- Closes the rear of a spring canister that counterbalances a robot arm, and carries the canister on two pivots. Datum: where the pivot axis crosses the canister's axis z.
- At z = 62 it meets the canister's case: spigot 281.9 mm across, 6 long; clearance holes for eight M12 at radius 164, 8° either side of each diagonal.
- On the pivot axis, each side: a needle bearing 47 outside and 20 long, with a 4 mm seal outside it. The 40 mm pins end 144.3 from the centre. Supporting walls stand at ±173.
- Inside, a disc 256 across comes back to z = −107, its 200 mm back to −117, and a rod end with its nut, 58 across, to −139.
- Two M12 screws from the rear must be able to hold the disc during assembly; a 120 mm lid then covers the opening.
- The springs pull 33 kN along z, shared by the pivots.
- Dusty weld shop; 3,000 a year.

The cap must be a closed pot with two strong ears, which suits sand-cast ductile iron. The wall is about 14 mm, with draft toward the open end.

Each pivot boss is 68 mm across and faced at ±170, which leaves 3 mm to the supporting wall. Its bore is 26 mm deep for 24 mm of bearing and seal. About 9 mm of iron remains behind it, so grease and springs stay apart. Each side carries 33 / 2 = 16.5 kN, and 10.5 mm of iron surrounds the bearing.

The flange is 26 mm thick and eight-sided, so that it reaches out only where the M12 screws need it. Their threads go right through. A 282 mm recess centres the case.

Even with the pins out and the disc fully back, the springs push case and cap apart with over 18 kN, and only these eight screws hold them. Nothing in their look tells a fitter so, and therefore a metal plate of 100 x 20 mm is pinned to the flange's rim: "Loaded springs: undo these screws only in a press." It sits on the flat at −x, away from the pivots, which faces up on the robot and is 23 mm high. Two 3 mm grooved pins, 90 mm apart in blind holes, hold it; they are driven after painting, so that the words stay legible.

The floor clears the disc's 200 mm back by about 9 mm, and the rounded corner clears its rim by about 3 mm. A central opening of 76 mm lets the rod end and nut pass. Round it lie two M12 threads for the jack screws and four M6 for the lid.

The model, in FreeCAD:

```python
"""Balancer cap."""

import math

import FreeCAD as App
import Part
from FreeCAD import Vector


def polar(radius, angle):
    return radius * math.cos(math.radians(angle)), radius * math.sin(math.radians(angle))


def circle(d, count, first=0):
    return [polar(d / 2, first + 360 * k / count) for k in range(count)]


def swung(points, angle):
    """Points turned anticlockwise about the origin."""
    c, s = polar(1, angle)
    return [(p[0] * c - p[1] * s, p[0] * s + p[1] * c, *p[2:]) for p in points]


PITCH = {6: 1, 12: 1.75}
DRAFT = 1.5
STOCK = 3
DRILL_POINT = 0.18
NEEDLE_SEAT = 46.97
CAN_REAR = -150
CAN_JOINT = 62
CAN_BOSS = 170
PIVOT_FLOOR = 144
CAP_OUTSIDE = [(0, CAN_REAR - STOCK), (62, CAN_REAR - STOCK), (66, -147, 6), (146, -136, 42), (151, CAN_JOINT + STOCK), (0, CAN_JOINT + STOCK)]
CAP_INSIDE = [(0, -170), (38, -170), (39, -134, 4), (132, -122, 26), (137, 80), (0, 80)]
CAN_SCREWS = [polar(164, a + side) for a in range(45, 360, 90) for side in (-8, 8)]
CAN_PILOT = 282


def can_flange(inset=0):
    """Corners of the octagonal flange, with every side moved in by inset."""
    u, v, radius = 156 - inset, 98 - inset * math.tan(math.radians(22.5)), 14 - inset
    return [p for a in range(0, 360, 90) for p in swung([(u, -v, radius), (u, v, radius)], a)]


def sense(way):
    return 1 if way[0] == "+" else -1


def spot(axis, level, at=(0, 0)):
    return Vector(*{"X": (level, at[0], at[1]), "Y": (at[0], level, at[1]), "Z": (at[0], at[1], level)}[axis[-1]])


def on(way, level=0, at=(0, 0)):
    """The place whose z points that way."""
    return App.Placement(spot(way, level, at), App.Rotation(Vector(0, 0, 1), spot(way, sense(way))))


def corners(points):
    """For each corner (u, v) or (u, v, radius): the point itself, or the start, middle and end of its arc."""
    result = []
    for before, here, after in zip(points[-1:] + points[:-1], points, points[1:] + points[:1]):
        p, radius = Vector(here[0], here[1], 0), here[2] if len(here) > 2 else 0
        arc = [p]
        if radius:
            a = (Vector(before[0], before[1], 0) - p).normalize()
            b = (Vector(after[0], after[1], 0) - p).normalize()
            half = a.getAngle(b) / 2
            reach = radius / math.tan(half)
            arc = [p + a * reach, p + (a + b).normalize() * (radius * (1 / math.sin(half) - 1)), p + b * reach]
        result.append([(q.x, q.y) for q in arc])
    return result


def outline(points, axis="Z", level=0):
    """A wire through corners, square to the axis."""
    rounded, edges = [[spot(axis, level, p) for p in corner] for corner in corners(points)], []
    for corner, following in zip(rounded, rounded[1:] + rounded[:1]):
        if len(corner) == 3:
            edges.append(Part.Arc(*corner).toShape())
        edges.append(Part.LineSegment(corner[-1], following[0]).toShape())
    return Part.Wire(edges)


def spun(profile, way="+Z", level=0, at=(0, 0)):
    """A profile of (radius, level) corners, revolved."""
    solid = Part.Face(outline(profile, "Y")).revolve(Vector(0, 0, 0), Vector(0, 0, 1), 360)
    solid.Placement = on(way, level, at)
    return solid


def boss(d, way, start, end):
    """A cast boss, d across at its end."""
    return spun([(0, start), (d / 2 + (end - start) * math.tan(math.radians(DRAFT)), start), (d / 2, end), (0, end)], way)


def seat(way, d, floor, top, lead=0):
    """The cutter of a machined round face or bore; lead is the chamfer of a fit."""
    r, height = d / 2, abs(top - floor)
    mouth = [(r, height - lead), (r + lead, height)] if lead else [(r, height)]
    return [spun([(0, 0), (r, 0), *mouth, (0, height)], way, floor)]


def holes(way, d, top, depth, points, pitch=0):
    """The cutters of a pattern of holes; tapped if it has a pitch."""
    r, drill, bottom, core = d / 2, d, depth, []
    if pitch:
        drill, bottom = round(d - pitch + 0.01, 1), depth + 2.5 * pitch
        core = [(drill / 2, -depth), (drill / 2, -bottom)]
    profile = [(0, 2), (r, 2), (r, -depth), *core, (0, -bottom - DRILL_POINT * drill)]
    return [spun(profile, way, top, at) for at in points]


def tapped(way, d, top, depth, points):
    return holes(way, d, top, depth, points, PITCH[d])


CAP_CUTS = {
    "joint face": seat("+Z", 400, CAN_JOINT, CAN_JOINT + STOCK),
    "pilot": seat("+Z", CAN_PILOT, CAN_JOINT - 7, CAN_JOINT, lead=1),
    "rear face": seat("-Z", 140, CAN_REAR, CAN_REAR - STOCK),
    "joint screws": tapped("+Z", 12, CAN_JOINT, 30, CAN_SCREWS),
    "lid screws": tapped("-Z", 6, CAN_REAR, 11, circle(102, 4, 45)),
    "jack holes": tapped("-Z", 12, CAN_REAR, 22, circle(102, 2, 90)),  # with the lid off, two screws in these hold the disc while the pins go in or out
    "plate holes": holes("-X", 3, -155.6, 8, [(-45, CAN_JOINT - 11.5), (45, CAN_JOINT - 11.5)]),  # for the grooved pins of the plate that warns of the loaded springs
}
for way, side in (("+Y", 1), ("-Y", -1)):
    CAP_CUTS[f"pivot face {way}"] = seat(way, 100, side * CAN_BOSS, side * (CAN_BOSS + STOCK))
    CAP_CUTS[f"pivot bore {way}"] = seat(way, NEEDLE_SEAT, side * PIVOT_FLOOR, side * CAN_BOSS, lead=1)

# The flange tapers towards the rear, where its edge is rounded
start, end = CAN_JOINT + STOCK, CAN_JOINT - 26
inset = (start - end) * math.tan(math.radians(DRAFT))
flange = Part.makeLoft([outline(can_flange(), "Z", start), outline(can_flange(inset), "Z", end)], True, True)
rear_edges = [e for e in flange.Edges if all(abs(v.Z - end) < 0.01 for v in e.Vertexes)]
flange = flange.makeFillet(3, rear_edges)

# A fillet along the seam of flange and shell
cap = spun(CAP_OUTSIDE).fuse(flange).removeSplitter()
seam = [e for e in cap.Edges if isinstance(e.Curve, Part.Circle) and e.Curve.Center.distanceToPoint(Vector(0, 0, end)) < 0.01]
cap = cap.makeFillet(2, seam)

cap = cap.fuse([boss(68, way, 120, CAN_BOSS + STOCK) for way in ("+Y", "-Y")]).removeSplitter()
cap = cap.cut(spun(CAP_INSIDE))
for tools in CAP_CUTS.values():
    cap = cap.cut(tools)

result = cap.removeSplitter()
Part.show(result)
```
